A tilting head swings on two trunnions, each in a self-aligning bearing. This part closes the outer end of one and keeps the bearing on it.

- Datum: the outer face of the bearing's inner ring, 25 mm bore and about 29 mm across that face.
- The trunnion ends 0.5 mm below the datum and has an M10 thread for a socket screw with a 16 mm head.
- The fixed housing ends level with the datum. Its rim is 84 mm across, around an open 42 mm bearing seat.
- The part clamps the inner ring and turns with the trunnion through 90 degrees. It must not rub on the housing, even half a degree out of line.
- It keeps spatter and grinding dust off the bearing, which has its own seal on each side.
- 600 a year.

One face has to press on the moving ring while the rest stays off the fixed housing, though both lie at the same level. A step 32 mm across and 0.5 mm high does this: it covers the ring's 29 mm face and lifts the disc clear. Half a degree of misalignment moves the 56 mm rim by 28 x 0.0087 = 0.24 mm, about half the gap.

The disc overlaps the 42 mm opening by 7 mm all round, so spatter has no straight way in but a skim along the housing's face. Fine grinding dust can still drift through the 0.5 mm gap; the cap alone doesn't stop it, and the bearing's own seals must keep it from the sliding faces. To keep it off the bearing too, pack the seat around the ring with grease, up to the disc, when the cap goes on. The disc is 3 mm thick, or 3.5 under the screw head, with an 11 mm hole for the M10. Because the trunnion ends short of the ring, the screw clamps the ring and not the shaft's end. That holds only at a modest torque: the disc bridges about 5 mm between screw head and ring, and yields right through at about 25 kN. A class 12.9 M10 at full torque pulls over 40 kN and would dish it, so tighten to 20 N m, about 20 / (0.2 x 0.010) = 10,000 N, with thread lock.

Every surface is round, so it is turned and parted from C45 bar, then faced on the other side. Zinc protects it where it shows.

The part in CadQuery (millimetres):

```python
"""Trunnion cap."""

import cadquery as cq

CLEARANCE = {3: 3.4, 4: 4.5, 5: 5.5, 6: 6.6, 8: 9, 10: 11}
PIVOT_SHOULDER = 32
CAP_D, CAP_T, CAP_STEP = 56, 3, 0.5

result = (
    cq.Workplane("XY")
    .circle(PIVOT_SHOULDER / 2)
    .extrude(CAP_STEP)
    .faces(">Z")
    .workplane()
    .circle(CAP_D / 2)
    .extrude(CAP_T)
    .faces(">Z")
    .edges()
    .chamfer(0.5)
    .faces(">Z")
    .workplane()
    .hole(CLEARANCE[10])
)
```
